Inside a dispenser tip, this piece draws in and expels 5 mL of water, ethanol, dilute bleach or liquid up to 200 mPa·s by sliding 53.5 mm without lubricant in a polypropylene bore of 11.28 ±0.03 mm. Taking the floor at the edge of its central 3.2 mm throat as zero, the floor rises outward at 5°, the bore is parallel up to 65 mm, and the nozzle passage narrows to 1.5 mm at 44 mm below; it holds 204 µL and must still be full when dosing ends 1.5 mm above home, with at most 200 µL left. A carriage hooks under a collar 7.2 mm across and 1.2 mm high, its underside at 94.8 mm over a 5 mm neck, and pushes with up to 60 N, though sliding in water should take under 12 N and 0.5 bar suction must not leak; yearly need is 8,000,000.

Sealing dry with little drag calls for a lip that yields. HDPE slides on polypropylene and can be injection moulded with the lip in one piece. The bead is 11.42 mm across, on a skirt 0.4 mm thick at its root and freed by a groove. In the mould the face pin draws first, so the bead springs in and strips from an unsplit cavity.

A 28 mm spike fills part of the nozzle, so that 150 µL is enough to keep it full. Its 0.3 mm gap passes thick liquids.

The stem has four ribs, 10 mm across. Over 93 mm it buckles near 100 N; a solid rod of equal area would fail at 47 N. Four 11 mm discs guide it, the lowest still in the bore at full stroke.

A face ring from 7 to 8.8 mm lands on the floor and takes 60 N at 2.7 MPa. The head is cored to avoid a thick section.

CAD program (build123d, mm):

```python
"""Piston, drawn at home; heights are measured from the barrel's outlet, 48 mm below the brief's zero."""

from math import radians, tan
from build123d import *

DRAFT, FINE_R, EDGE_R, BLEND_R = 1, 0.2, 0.3, 0.5
BORE_D = 11.28  # 100 microlitres a millimetre, so without draft and held to 0.03
TIP_Z = 4
THROAT_END_D = 1.5
THROAT_ROOT_D = 3.2
SHOULDER_Z = 46.8
SHOULDER_ANGLE = 5
FLOOR_T = 1.2
LENGTH = 144
HEAD_D, GROOVE_D, FLANK = 7.2, 5, 0.5
COLLAR_Z, COLLAR_LEAD = 142.8, 0.5  # square below for the carriage's hooks, chamfered above
RINGS, BASE = ((138.3, 139.7), (135, 136.2)), (128.5, 133)  # from, to
HEAD_CORE_D, HEAD_CORE_DEPTH = 2.8, 14
STEM_D, RIB_ROOT_T, RIB_EDGE_T = 10, 1.5, 1.1  # four ribs, which narrow to the head above the last disc
GUIDES, GUIDE_Z, GUIDE_PITCH = 4, 58, 18  # discs that centre the head and stay the stem in the bore
GUIDE_D, GUIDE_T, GUIDE_DRAFT = 11, 1, 2  # air gets past them
PLATE_D, PLATE_T = 11, 2  # carries the lip
SEAT_D, FACE_D = 7, 8.8  # between them its face lands on the barrel's floor
LIP_T, LIP_LAND, LIP_LEAD, LIP_LIFT = 0.4, 0.15, 0.2, 0.25  # the seal: a bead on a springy skirt
LIP_SQUEEZE = 0.14  # on the diameter, as much as HDPE springs back from; the bead is held to 0.03
RELIEF_W, RELIEF_H = 0.5, 1.6  # the groove that frees the skirt
SPIKE_Z, SPIKE_GAP = 20, 0.3  # fills the nozzle's dead room, yet lets viscous liquids past
FLOOR_Z = SHOULDER_Z + FLOOR_T
LIP_D, SKIRT_D = BORE_D + LIP_SQUEEZE, PLATE_D - 2 * LIP_T


def rise(run, angle):
    return run * tan(radians(angle))


def between(ends, share):
    return ends[0] + (ends[1] - ends[0]) * share


def floor_z(d):
    """Height of the barrel's conical floor at a diameter."""
    return FLOOR_Z + rise((d - THROAT_ROOT_D) / 2, SHOULDER_ANGLE)


def spike_d(z):
    """Diameter of the spike at a height: it follows the inside of the nozzle."""
    return between((THROAT_END_D, THROAT_ROOT_D), (z - TIP_Z) / (FLOOR_Z - TIP_Z)) - 2 * SPIKE_GAP


FACE_Z = floor_z(FACE_D)
EDGE_Z, ROOT_Z, BACK_Z = FACE_Z + LIP_LIFT, FACE_Z + RELIEF_H, FACE_Z + PLATE_T


def section(*corners):
    """Half section about Z through (diameter, height) corners; a third number rounds a corner."""
    with BuildSketch() as half:
        Polygon(*[(d / 2, z) for d, z, *_ in corners], align=None)
        for d, z, *radius in corners:
            if radius:
                fillet(half.vertices().sort_by_distance((d / 2, z, 0))[0], radius[0])
    return Plane.XZ * half.sketch


def head_core():
    """The blind hole in the piston's head."""
    foot_d, foot_z = HEAD_CORE_D - 2 * rise(HEAD_CORE_DEPTH, DRAFT), LENGTH - HEAD_CORE_DEPTH
    with BuildPart() as core:
        revolve(section((0, foot_z), (foot_d, foot_z, BLEND_R), (HEAD_CORE_D, LENGTH), (0, LENGTH)))
    return core.part


guides = [GUIDE_Z + k * GUIDE_PITCH for k in range(GUIDES)]
base_z, base_top = BASE
seat_z, land_z = floor_z(SEAT_D), EDGE_Z + LIP_LEAD
with BuildPart() as piston:
    # Stem: four drafted ribs
    with BuildSketch(Plane.XY.offset(BACK_Z - EDGE_R)) as cross:
        with PolarLocations(0, 4):
            Polygon((0, -RIB_ROOT_T / 2), (STEM_D / 2, -RIB_EDGE_T / 2), (STEM_D / 2, RIB_EDGE_T / 2),
                    (0, RIB_ROOT_T / 2), align=None)
        fillet(cross.vertices().sort_by_distance((0, 0, 0))[:4], BLEND_R)
        fillet(cross.vertices().sort_by_distance((0, 0, 0))[-8:], EDGE_R)
    extrude(amount=base_z - BACK_Z + 2 * EDGE_R)
    revolve(section((PLATE_D, guides[-1]), (HEAD_D - 2 * BLEND_R, base_z + EDGE_R), (PLATE_D, base_z + EDGE_R)),
            mode=Mode.SUBTRACT)

    # Spike, face, and the plate with its sealing lip
    revolve(section(
        (0, SPIKE_Z), (spike_d(SPIKE_Z), SPIKE_Z, BLEND_R), (spike_d(seat_z), seat_z, EDGE_R), (SEAT_D, seat_z),
        (FACE_D, FACE_Z), (SKIRT_D - 2 * RELIEF_W, ROOT_Z, FINE_R), (SKIRT_D, ROOT_Z, FINE_R),
        (LIP_D - 2 * LIP_T, EDGE_Z), (LIP_D - LIP_LEAD, EDGE_Z), (LIP_D, land_z),
        (LIP_D, land_z + LIP_LAND), (PLATE_D, ROOT_Z - FINE_R, BLEND_R), (PLATE_D, BACK_Z, EDGE_R),
        (0, BACK_Z + rise(PLATE_D / 2, DRAFT))))

    # Guide discs
    swell = GUIDE_T / 2 + rise(GUIDE_D / 2, GUIDE_DRAFT)
    for z in guides:
        revolve(section((0, z - swell), (GUIDE_D, z - GUIDE_T / 2, EDGE_R), (GUIDE_D, z + GUIDE_T / 2, EDGE_R),
                        (0, z + swell)))

    # Coupling head: collar, two rings and base, cored from the top
    corners = []
    for foot, top in RINGS:
        corners += [(GROOVE_D, top + FLANK), (HEAD_D, top), (HEAD_D, foot), (GROOVE_D, foot - FLANK)]
    corners += [(GROOVE_D, base_top + FLANK), (HEAD_D, base_top), (HEAD_D, base_z)]
    revolve(section(
        (0, LENGTH), (HEAD_D - 2 * COLLAR_LEAD, LENGTH), (HEAD_D, LENGTH - COLLAR_LEAD), (HEAD_D, COLLAR_Z, FINE_R),
        (GROOVE_D, COLLAR_Z - rise((HEAD_D - GROOVE_D) / 2, DRAFT), FINE_R), *[(d, z, EDGE_R) for d, z in corners],
        (0, base_z - rise(HEAD_D / 2, GUIDE_DRAFT))))
    add(head_core(), mode=Mode.SUBTRACT)

result = piston.part
```
